- Job: top plate of a welded riser that carries a palletizing robot. Datum: the plate's centre, with X along one side.
- Above: four robot feet at 400 mm radius, at 1°, 91°, 181° and 271°. Each covers about 85 × 190 mm and must sit flat after welding.
- Each foot has two M24 screws at 400 mm radius, 7.5° either side of its middle. They reach 29 mm below the foot.
- Two guide sleeves with 25 mm shanks stand at the centres of the feet at 91° and 181°.
- Below: four square tube legs, 140 mm wide, centred at ±360 mm both ways, a flat bar 25 mm wide from leg to leg on each side, and a rim of 50 mm square tube outside them. All are welded on.
- Load: overturning moment up to 35 kN m in motion.
- Wet hall; hands reach the edges.
- 400 a year.

The screws decide the thickness. The moment pulls on one foot with 35 / 0.8 = 44 kN, or 22 kN a screw. I take 30 mm of S235 and tap it through. After the seats are milled, 29 mm of thread remains, good for more than 150 kN in shear.

The legs' outer faces lie 430 mm out. The rim adds 50 mm and a 10 mm gap, so the plate is 980 mm square.

Plasma cuts the outline, and a jig guides the drills for the threads. Welding pulls the plate out of flat. The four seats, 210 mm across and 1 mm deep, are therefore milled only on the finished riser, and the sleeve holes reamed with them. The seats run out over the plate's edge.

A 9 mm hole over each leg vents the tube and later holds the riser on the machine. A chamfer breaks the outline on both sides, 1 mm below and 2 mm above. The seats are 1 mm deep, and would mill a 1 mm chamfer away at the top over 108 mm of each side, which leaves a sharp edge where hands reach. Of 2 mm they leave 1 mm, and still 0.5 mm where welding has pulled the plate up by 0.5 mm.

The part in CadQuery (millimetres):

```python
"""Riser plate. The origin is the centre of its underside; the robot stands on the +Z side."""

import cadquery as cq

AXIS_1 = -33
RISER_YAW = -13
RISER_SIDE, RISER_PLATE, RISER_CORNER, RISER_EDGE = 980, 30, 6, 1
LEG_SPACING = 720
RISER_SEAT = 1
SLEEVE_SHANK = 25
BASE_BOLT_R = 400
BASE_BOLT_SPREAD = 7.5
BOTH = (1, -1)
FOOT_SEAT = 210
BOLT_SIZE, VENT = 24, 9
FIRST_FOOT = 45 - AXIS_1 - RISER_YAW

plate = (
    cq.Workplane("XY")
    .box(RISER_SIDE, RISER_SIDE, RISER_PLATE, centered=(True, True, False))
    .edges("|Z")
    .fillet(RISER_CORNER)
    .faces("<Z")
    .edges()
    .chamfer(RISER_EDGE)
    .faces(">Z")
    .edges()
    .chamfer(RISER_EDGE + RISER_SEAT)  # the seats run out over this edge, and leave RISER_EDGE of its chamfer
)

seats = (
    cq.Workplane("XY", origin=(0, 0, RISER_PLATE - RISER_SEAT))
    .polarArray(BASE_BOLT_R, FIRST_FOOT, 360, 4)
    .circle(FOOT_SEAT / 2)
    .extrude(RISER_SEAT + 1)
)
plate = plate.cut(seats)

# The tapped holes are threaded right through the plate
top = cq.Workplane("XY", origin=(0, 0, RISER_PLATE))
plate = plate.copyWorkplane(top)
for side in BOTH:
    plate = plate.polarArray(BASE_BOLT_R, FIRST_FOOT + side * BASE_BOLT_SPREAD, 360, 4).hole(BOLT_SIZE)

plate = (
    plate.polarArray(BASE_BOLT_R, FIRST_FOOT, 90, 2)
    .hole(SLEEVE_SHANK)
    .rarray(LEG_SPACING, LEG_SPACING, 2, 2)
    .hole(VENT)  # they also hold the riser on the machine
)

result = plate
```
